Background: three uprights of a clock's chassis stand side by side and need tying together at the rear, where the wiring also leaves. Make one. y is measured from the chassis centre line, z from the table.

1. The uprights are 3 mm thick, at y -51, 9 and 51. Each has two tabs, 4 mm high and 3 mm long, at z 12 and 28, and holds a captive M3 nut for a screw at z 21.
2. The middle upright carries a servo that can push it against this wall with 14 N in a jam, or more if it jams at the top of its travel. Its feet stand in slots in the floor; at the top of the travel the push runs down to the floor, and the slots take it.
3. The wall stands on the floor, whose top is at z 7, and reaches up to the level of the lid's underside, z 33.5. The lid ends at the wall's front face, but the spring carrier on top of it reaches over the wall, 3 mm above.
4. Seven pairs of cores, each about 2.2 mm across, leave near y -6, z 18. Two single 1.2 mm cores leave near y -40, z 15.
5. Lead plugs of 7.6 x 2.4 mm must pass both ways out.
6. The wall must come off for wiring work.
7. A charger board beside the wall's end reaches y -55.8. Its battery plug, 1.9 mm behind the wall, reaches y -53.9 and pulls out towards the centre line.

A flat plate with holes answers all of this, so it is laser-cut from 3 mm MDF, as thick as the tabs are long, and they end flush.

Six holes of 3.2 x 4.2 mm take the tabs with 0.2 mm of play. The tabs locate the uprights and three M3 screws in 3.2 mm holes only hold the plate on, so nothing is glued and it comes off from behind. The battery plug must be pulled first: it reaches 1.6 mm across the wall's end, and the wall has to move back 3 mm to clear the tabs.

The width is 111 mm. The outer tab holes end at 52.6 mm, which leaves 2.9 mm of sheet outside them; a plate flush with the uprights would leave those holes open at the edge. The end at y -55.5 clears the charger board by 0.3 mm. The plate is 26.5 mm high, from the floor to the level of the lid's underside, and with 3 mm of air above, it needs no play there.

The large bundle gets a window of 20 x 16 mm and the two cores one of 12 x 10 mm. Both pass a plug. Their corners are rounded to 3 mm, which spares the insulation and starts no cracks. The 14 N push enters at the tabs' shoulders. The middle screw can't hold the wall against it, as it only ties the wall to the upright that pushes, so the wall bends between the outer screws, 102 mm apart. Where the large window reaches its full height, 52 mm from the far screw, that makes 14 x 42 / 102 x 52 = 300 N mm on 10.5 mm of sheet, or 19 MPa. MDF this thin stands at least 23 MPa, so the wall holds, with little to spare.

The model, in CadQuery:

```python
"""Back wall, drawn flat: x here is the brief's y, y is its z, and z runs to the rear from the face that meets the uprights."""

import cadquery as cq

SHEET, PLY = 3, 4
PLAY = 0.2  # in tab holes and pivots
M3_HOLE = 3.2
WASHER = 0.5
M2_WASHER = 0.3
FLOOR_TOP = PLY + SHEET
WALL_Y, WALL_TOP = 51, 33.5
BACK_WIDTH = 111
BACK_TAB, BACK_TABS_Z = 4, (12, 28)
BACK_SCREW_Z = 21
BACK_WINDOWS = [(-40, 15, 12, 10), (-6, 18, 20, 16)]  # y, z, width, height of the cable ways
SHAFT_TOP = 12
HORN_HEIGHT = 4
HORN_SOCKET = 3
HORN_TOP = SHAFT_TOP - HORN_SOCKET + HORN_HEIGHT
PAIR_Y = -8.3
LINK_Y = PAIR_Y + SHEET + WASHER + 1.5 * PLAY
LIFT_EARS_Y = LINK_Y + SHEET / 2 + PLAY + M2_WASHER + HORN_TOP
PANEL_Y = LIFT_EARS_Y - SHEET / 2

panels = (-WALL_Y, PANEL_Y, WALL_Y)
wall = (
    cq.Workplane("XY")
    .box(BACK_WIDTH, WALL_TOP - FLOOR_TOP, SHEET, centered=(True, False, False))
    .translate((0, FLOOR_TOP, 0))
)
tab_holes = (
    cq.Workplane("XY")
    .pushPoints([(y, z) for y in panels for z in BACK_TABS_Z])
    .rect(SHEET + PLAY, BACK_TAB + PLAY)
    .extrude(SHEET)
)
screw_holes = (
    cq.Workplane("XY")
    .pushPoints([(y, BACK_SCREW_Z) for y in panels])
    .circle(M3_HOLE / 2)
    .extrude(SHEET)
)
wall = wall.cut(tab_holes).cut(screw_holes)
for y, z, width, height in BACK_WINDOWS:
    window = (
        cq.Workplane("XY")
        .center(y, z)
        .rect(width, height)
        .extrude(SHEET)
        .edges("|Z")
        .fillet(3)
    )
    wall = wall.cut(window)

result = wall
```
